In a prosthetic knee's damper, this part holds oil at up to 14 MPa round a 26 mm piston with 36 mm of stroke, and a low-pressure store with a 24 mm floating piston below it; 1,000 are needed a year. Measured along the rod from the lower pivot, an M29 x 1 rod guide screws in at 140 mm and seals in a 27 mm bore at 129 mm, the pivot's foot is held at 14 mm by four M3 screws on a 22 mm square, and two rotary valve cartridges, 10 mm across and 27 mm long, enter upward from 44 mm, 29.5 mm behind the rod's axis and 19 mm apart. It also takes two check valves of 8.5 x 5.6 mm, a relief valve of 8 x 13 mm and an M5 sensor, and swings between frame walls that are 47.6 mm apart at the pivot and wider above it. A plate for the valves' motors is screwed under the valves' end at 44 mm, by two M3 screws 19 mm behind the rod's axis and 31 mm apart. An 8.5 mm plug stands on it, 21 mm behind the axis, and backs the check valve of the passage to the upper chamber. An M6 fill plug shuts that passage at the top, and an M3 screw bleeds it.

Barrel, valve block and store are one piece, so no joint between them has to hold 14 MPa. I mill it from 7075-T6. The barrel is 33 mm outside. Its wall is 3.5 mm round the bore and 3 mm at the wider mouth, where the hoop stress is highest. So thick a wall bears most at its inner face: 14 x (16.5² + 13.5²) / (16.5² - 13.5²) = 71 MPa.

The block is 41 mm wide and clears the frame by more than 3.3 mm a side. A 12 mm floor parts chamber and store. One check valve and the relief valve sit in it on shoulders that take the pressure. A rib behind the barrel holds a 5 mm riser to the upper chamber. Five 4 mm cross drillings join the valves, each with a 5 mm mouth for a plug.

Seals run directly on the metal, so it is hard-anodised and polished. Both running bores are honed 0.05 mm wide, because the coat grows into them by that much. Threads, press seats and the 27 mm mouth are drawn to size, so they are masked. Cones lead the seals in.

CAD program (CadQuery, mm):

```python
"""Cylinder."""

import math
import cadquery as cq

BORE = 26
BARREL_D = 33
CYLINDER_TOP = 140
CHAMBER_Z = 58
FLOOR_Z = 56
SPRING_SEAT_D = 22.5
HARD_COAT = 0.05  # half of the cylinder's hard anodising grows into its two running bores, which are drawn wider by that
MOUTH_D, MOUTH_Z, GLAND_CORE_Z, GLAND_THREAD, LEAD_IN = 27, 122, 132, 29, 30  # the seals pass the upper port in the wider mouth, and enter on cones
BASE_W, BASE_R, BASE_Z, BASE_SCREW, RESERVOIR_D, RESERVOIR_TOP = 28, 3, 14, 11, 24, 44
BLOCK_Z, BLOCK_TOP, BLOCK_FRONT, BLOCK_REAR, BLOCK_W, BLOCK_R = 44, 74, -17, 41, 41, 8
RIB_W, RIB_REAR, RIB_R, RIB_ROOT_R, RIB_TOP, RISER_X, RISER_D = 14, 26.5, 4, 8.5, 134.5, 21, 5  # in full flexion the adapter on top of the knee tilts down behind it, and passes over the rib's top
BLEED_Z = 107.5
BLEED_SEAT_Y = 6.5
BLEED_SEAT_D = 6.5
SENSOR_AT = (4, 63)
VALVE_X = 29.5
VALVE_Y = 9.5
SLEEVE_D = 10
VALVE_BORE_L = 28
SKIRT_D = 13
SLEEVE_FLANGE_T = 1.2
PORT_D, GALLERY_Z, DROP_X, THROTTLE_Z, UPPER_PORT_Z, UPPER_PORT_SLOPE, PLUG_D, PLUG_L = 4, 51.5, 9, 65, 124.6, 35, 5, 5.5
CHECK_D, CHECK_L, CHECK_Y, RISER_CHECK_Z = 8.5, 5.6, 5.4, 55  # they refill the chambers with 6 l/min at 450 degrees a second
RELIEF_VALVE_D = 8
RELIEF_VALVE_Y = -4.9
RELIEF_VALVE_Z = 47
BASE_THREAD_L = 8.5
PLATE_THREAD_L = 7
PLATE_SCREW_AT = (19, 15.5)
PITCH = {1.6: 0.35, 2: 0.4, 3: 0.5, 4: 0.7, 5: 0.8, 6: 1, 8: 1.25, 10: 1.5}
CLEAR_ABOVE = 1.5


def turned(outline):
    """A solid round piece about the z axis from its outline (r, z)."""
    points = [(0, outline[0][1]), *outline, (0, outline[-1][1])]
    return cq.Workplane("XZ").polyline(points).close().revolve(360, (0, 0, 0), (0, 1, 0))


def drill(at, along, *stages, sink=0):
    """The tool for a hole: stages of (diameter, depth), and a 90 degree countersink of that diameter."""
    outline, depth = [((sink or stages[0][0]) / 2, -CLEAR_ABOVE)], 0
    if sink:
        depth = (sink - stages[0][0]) / 2
        outline += [(sink / 2, 0), (stages[0][0] / 2, depth)]
    for k, (d, end) in enumerate(stages):
        outline += [(d / 2, depth)] * bool(k) + [(d / 2, end)]
        depth = end
    return turned(outline).val().moved(cq.Location(cq.Plane(origin=at, normal=along)))


def tapped(d, depth):
    """The stages of a blind tapped hole."""
    return (d, depth), (d - PITCH[d], depth + 3 * PITCH[d])


def corners(x, y):
    return [(a * x, b * y) for a, b in ((1, 1), (-1, 1), (-1, -1), (1, -1))]


VALVES = [(VALVE_X, -VALVE_Y), (VALVE_X, VALVE_Y)]  # flexion, extension
UP = (0, 0, 1)
DOWN = (0, 0, -1)
FORE = (-1, 0, 0)
INWARD = (0, 1, 0)
OUTWARD = (0, -1, 0)


def barrel():
    """The barrel with the rib that holds the riser to the upper chamber."""
    height = RIB_TOP - BLOCK_TOP
    rib = cq.Workplane("XY", origin=(0, 0, BLOCK_TOP)).box(RIB_REAR, RIB_W, height, centered=(False, True, False))
    return (
        cq.Workplane("XY", origin=(0, 0, BLOCK_TOP))
        .circle(BARREL_D / 2)
        .extrude(height)
        .union(rib)
        .edges("|Z").edges("<X").fillet(RIB_ROOT_R)
        .edges("|Z").edges(">X").fillet(RIB_R)
    )


def block():
    return (
        cq.Workplane("XY", origin=(BLOCK_FRONT, 0, BLOCK_Z))
        .box(BLOCK_REAR - BLOCK_FRONT, BLOCK_W, BLOCK_TOP - BLOCK_Z, centered=(False, True, False))
        .edges("|Z and <X").fillet(-BLOCK_FRONT)
        .edges("|Z and >X").fillet(BLOCK_R)
    )


GALLERIES = [
    ((BLOCK_REAR, -VALVE_Y, THROTTLE_Z), FORE, BLOCK_REAR - 5),  # lower chamber to the flexion valve
    ((BLOCK_REAR, VALVE_Y, THROTTLE_Z), FORE, BLOCK_REAR - RISER_X),  # extension valve ...
    ((RISER_X, BLOCK_W / 2, THROTTLE_Z), OUTWARD, BLOCK_W / 2),  # ... to the riser
    ((VALVE_X, BLOCK_W / 2, GALLERY_Z), OUTWARD, BLOCK_W / 2 + VALVE_Y),  # both valves' outlets ...
    ((BLOCK_REAR, 0, GALLERY_Z), FORE, BLOCK_REAR - DROP_X + 2.5),  # ... to the riser's check valve and the reservoir
]
GLAND_THREAD_Z = GLAND_CORE_Z + 1.6
FILL_THREAD_L = 7.5
CONE_L, HONED_BORE, HONED_RESERVOIR = 0.5 / math.tan(math.radians(LEAD_IN)), BORE + HARD_COAT, RESERVOIR_D + HARD_COAT
MAIN_BORE = [(SPRING_SEAT_D / 2, FLOOR_Z), (SPRING_SEAT_D / 2, CHAMBER_Z), (HONED_BORE / 2, CHAMBER_Z), (HONED_BORE / 2, MOUTH_Z - CONE_L), (MOUTH_D / 2, MOUTH_Z), (MOUTH_D / 2, GLAND_CORE_Z - CONE_L),
             (GLAND_THREAD / 2 - 0.5, GLAND_CORE_Z), (GLAND_THREAD / 2 - 0.5, GLAND_THREAD_Z), (GLAND_THREAD / 2, GLAND_THREAD_Z), (GLAND_THREAD / 2, CYLINDER_TOP)]
FLOOR_SEATS = [(CHECK_Y, CHECK_D, FLOOR_Z - CHECK_L), (RELIEF_VALVE_Y, RELIEF_VALVE_D, RELIEF_VALVE_Z)]
PORT_WAY = cq.Vector(math.cos(math.radians(UPPER_PORT_SLOPE)), 0, -math.sin(math.radians(UPPER_PORT_SLOPE)))
UPPER_PORT = cq.Vector(MOUTH_D / 2, 0, UPPER_PORT_Z) - PORT_WAY * PORT_D, PORT_WAY, (RISER_X - MOUTH_D / 2) / PORT_WAY.x + PORT_D

cylinder = (
    cq.Workplane("XY", origin=(0, 0, BASE_Z))
    .box(BASE_W, BASE_W, BLOCK_Z - BASE_Z, centered=(True, True, False))
    .edges("|Z").fillet(BASE_R)
    .union(block())
    .union(barrel())
    .union(cq.Workplane("XY", origin=(0, 0, RIB_TOP)).circle(BARREL_D / 2).extrude(CYLINDER_TOP - RIB_TOP))
    .cut(turned(MAIN_BORE))
    .cut(drill((0, 0, BASE_Z), UP, (HONED_RESERVOIR, RESERVOIR_TOP - BASE_Z), sink=RESERVOIR_D + 1.2))
    .cut(drill((DROP_X, 0, RESERVOIR_TOP), UP, (PORT_D, GALLERY_Z - RESERVOIR_TOP)))
)
for y, d, shoulder in FLOOR_SEATS:
    cylinder = cylinder.cut(drill((0, y, FLOOR_Z), DOWN, (d, FLOOR_Z - shoulder), (RISER_D, FLOOR_Z - RESERVOIR_TOP)))
cylinder = (
    cylinder
    .cut(drill((RISER_X, 0, RIB_TOP), DOWN, (6, FILL_THREAD_L), (RISER_D, RIB_TOP - BLOCK_Z)))
    .cut(drill((RISER_X, 0, BLOCK_Z), UP, (CHECK_D, RISER_CHECK_Z + CHECK_L - BLOCK_Z), sink=CHECK_D + 1))
    .cut(drill(*UPPER_PORT[:2], (PORT_D, UPPER_PORT[2])))
    .cut(drill((RISER_X, -BLEED_SEAT_Y - 1, BLEED_Z), INWARD, (BLEED_SEAT_D, 1), (3, BLEED_SEAT_Y + 1)))
    .cut(drill((SENSOR_AT[0], -BLOCK_W / 2, SENSOR_AT[1]), INWARD, (5, BLOCK_W / 2 - 10)))
)
for x, y in VALVES:
    cylinder = cylinder.cut(drill((x, y, BLOCK_Z), UP, (SKIRT_D + 0.2, SLEEVE_FLANGE_T)))
    cylinder = cylinder.cut(drill((x, y, BLOCK_Z + SLEEVE_FLANGE_T), UP, (SLEEVE_D, VALVE_BORE_L - SLEEVE_FLANGE_T), sink=SLEEVE_D + 0.6))
for mouth, way, depth in GALLERIES:
    cylinder = cylinder.cut(drill(mouth, way, (PLUG_D, PLUG_L), (PORT_D, depth)))
for x, y in corners(BASE_SCREW, BASE_SCREW):
    cylinder = cylinder.cut(drill((x, y, BASE_Z), UP, *tapped(3, BASE_THREAD_L)))
for hand in (1, -1):
    cylinder = cylinder.cut(drill((PLATE_SCREW_AT[0], hand * PLATE_SCREW_AT[1], BLOCK_Z), UP, *tapped(3, PLATE_THREAD_L)))

result = cylinder
```
